Each track frame of a 4 t robot has two upright plates. Between them swing two suspension arms and the heads of two spring struts, each on a pin of this kind.

- Plates: 15 mm thick, 160 mm apart inside, 190 mm over their outer faces, with reamed 40 mm seats.
- The arms turn on bronze bushes of 40.03 mm bore; the strut eyes are 158 mm wide.
- A locking plate 6 mm thick lies on one outer face. Its straight edge runs 14.4 mm from the pin's axis and must stop the pin from turning and from sliding out.
- A side guard stands 45 mm outside that face.
- Worst load: 26 kN across the pin, with the whole robot resting on one suspension arm.
- Small swings, in mud and water. The pin must come out for repair.
- 240 a year.

Mud and small swings wear a pin more than load does, so the surface matters most. I turn it from C45, harden it by induction, grind it and chrome it to 39.92 mm. That leaves about 0.1 mm of play in the bushes, and it still slides out by hand.

Bending is mild: 26 kN spread over the 158 mm eye makes about 620 N·m between the plates, or 100 MPa.

The shank reaches through both plates, 190 mm, and a further 14 mm stands proud on the locking side. There a flat-bottomed slot, 6.8 mm wide and cut to 14 mm from the axis, takes the 6 mm plate with 0.4 mm to spare at its edge. One slot stops both turning and sliding, so the pin needs no flange and no cross hole. The metal left beyond the slot is over 7 mm thick. Chamfers of 1.5 mm lead the pin through the seats.

The part in CadQuery (millimetres):

```python
"""Frame pin."""

import cadquery as cq

PIVOT_D = 40
PIN_PLAY = 0.08
PIN_HEAD, PIN_EDGE, SLOT_DEPTH, SLOT_PLAY = 14, 1.5, 6, 0.8
KEEPER_T = 6
FRAME_IN = 80
FRAME_PLATE_T = 15
FRAME_OUT = FRAME_IN + FRAME_PLATE_T

d = PIVOT_D
length = 2 * FRAME_OUT

slot = (
    cq.Workplane("XY", origin=(d / 2 - SLOT_DEPTH, 0, -SLOT_PLAY / 2))
    .box(d, 2 * d, KEEPER_T + SLOT_PLAY, centered=(False, True, False))
)

result = (
    cq.Workplane("XY", origin=(0, 0, PIN_HEAD))
    .circle((d - PIN_PLAY) / 2)
    .extrude(-PIN_HEAD - length)
    .edges("%CIRCLE")
    .chamfer(PIN_EDGE)
    .cut(slot)
)
```
